The servo that nods a robot's camera head rides under the head and needs a holder that hangs from the head's floor, 30 a year. From the tilt axis at mid-width, with x forward, y left and z up, the shaft points right; the case spans x −10.2 to 30.2, z ±10 and y up to 18.5, its ears bear at y −8.4 with holes at x −14.2 and 34.2, z ±5, and its lead leaves aft at y 14 in a boot 3 mm long, 6 mm high and 4 mm wide. The floor above lies at z 13.6 with screw holes at x −14.4 and 34.4, y 6 and 15, and a slot at x −24.5 to −18.5, y 7.75 to 18.25, where the lead goes up; a yoke's cheeks stand at y ±22.5, the left one turning on an M3 pivot, and a heel on the yoke stops the holder's underside near x −16, y 19 when the unpowered head falls back; the yoke's floor lies 23.1 mm below the axis, and the head nods down to 22°; the servo can stall at 1.08 N m.

This holder passes the servo's full torque to the head: 1.08 N m over screws 48.8 mm apart is 22 N at each end, or 11 N a screw. Four 2.9 mm screws in 7 mm deep holes in PETG suit that.

The pocket is open downward, so the servo can be changed from below once the head is off the yoke. It has 0.2 mm play and 8 mm thick end posts, which take both the ear screws and the floor's screws.

The left wall is 3.2 mm thick and carries the pivot's threaded insert on the axis, 0.5 mm from the yoke. The underside is flat at z −10, and the heel lands on it beside the lead's slot. Its front edge is bevelled by 2.5 mm and so passes 0.3 mm above the yoke's floor at the full nod; a square edge would strike it. A short lip extends the top plate aft.

It prints on that left wall with the posts upright. The slot for lead and boot opens downward, and its upper side in the print slopes at 45°, so it needs no support. The lip does: its end hangs out flat by 4.5 mm, 14 mm above the bed, and takes a small support from there.

The model, in OpenSCAD:

```openscad
// Tilt cradle.

$fn = 96;

eps = 0.01;

FIT = 0.2;  // play a side in a printed pocket
LEAD = 0.4;  // lead-in chamfer
LARGE_D = 2.9;  // thread-forming screw 2.9
LARGE_PILOT = 2.5;
INSERT_D = 4;

// standard servo, its shaft along z
length = 40.4;
width = 20;
mid = 10;
ear_holes = [for (x = [-14.2, 34.2], y = [-5, 5]) [x, y]];
bottom = -18.5;
seat = 8.4;
back = -22;
lead_z = -14;

LEAD_BOOT = [3, 6, 4];
CRADLE_LIP = [4.5, 2.4, 8];  // length, thickness, and the y where it ends
CRADLE_X = [-18.5, 38.5];
CRADLE_SCREWS = [for (x = [-14.4, 34.4], y = [6, 15]) [x, y]];
CHIN_Z = 13.6;

half = width / 2;

// A box between two values on each axis.
module block(x, y, z) {
    translate([x[0], y[0], z[0]])
        cube([x[1] - x[0], y[1] - y[0], z[1] - z[0]]);
}

// An XZ profile extruded between two values of y.
module pad_y(span) {
    translate([0, span[1], 0])
        rotate([90, 0, 0])
            linear_extrude(span[1] - span[0])
                children();
}

// An YZ profile extruded between two values of x.
module pad_x(span) {
    translate([span[0], 0, 0])
        rotate([90, 0, 90])
            linear_extrude(span[1] - span[0])
                children();
}

// A hole up along z with a lead-in at its mouth.
module bore(d, depth, lead = LEAD) {
    rotate_extrude()
        polygon([
            [0, -eps], [d / 2 + lead, -eps], [d / 2 + lead, 0],
            [d / 2, lead], [d / 2, depth], [0, depth]
        ]);
}

// A screw's pilot, down along z.
module pilot(depth) {
    rotate([180, 0, 0])
        bore(LARGE_PILOT, depth, (LARGE_D - LARGE_PILOT) / 2);
}

// The pocket for a servo with its lead-in, the pilots for its ear screws and the hole for the idler's insert.
module servo_seat(across) {
    near = mid - length / 2 - FIT;
    far = mid + length / 2 + FIT;
    floor_z = bottom - 0.3;
    lip = seat - LEAD;

    pad_y(across)
        polygon([
            [near, floor_z], [far, floor_z], [far, lip],
            [far + LEAD, seat], [far + LEAD, seat + eps],
            [near - LEAD, seat + eps], [near - LEAD, seat], [near, lip]
        ]);
    for (p = ear_holes)
        translate([p[0], p[1], seat])
            pilot(8.2);
    translate([0, 0, back])
        bore(INSERT_D, floor_z - back + eps, 0.2);
}

// The way of the servo's lead and boot, open downward.
module lead_way() {
    near = -lead_z - LEAD_BOOT[2] / 2 - 1;
    far = -lead_z + LEAD_BOOT[2] / 2 + 1;
    roof = LEAD_BOOT[1] / 2 + 1;

    pad_x([CRADLE_X[0] - eps, -10])
        polygon([
            [far, -half - eps], [far, roof], [near, roof],
            [near - half - roof, -half], [near - half - roof, -half - eps]
        ]);
}

module cradle() {
    difference() {
        union() {
            pad_y([-seat, -back])
                polygon([
                    [CRADLE_X[0], CHIN_Z], [CRADLE_X[0], -half],
                    [CRADLE_X[1] - 2.5, -half], [CRADLE_X[1], -half + 2.5],
                    [CRADLE_X[1], CHIN_Z]
                ]);
            block([CRADLE_X[0] - CRADLE_LIP[0], CRADLE_X[0] + eps],
                  [-seat, CRADLE_LIP[2]],
                  [CHIN_Z - CRADLE_LIP[1], CHIN_Z]);
        }
        rotate([90, 0, 0])  // the tilt shaft points to the right
            servo_seat([-half - eps, half + FIT]);
        lead_way();
        for (p = CRADLE_SCREWS)
            translate([p[0], p[1], CHIN_Z])
                pilot(7);
    }
}

cradle();
```
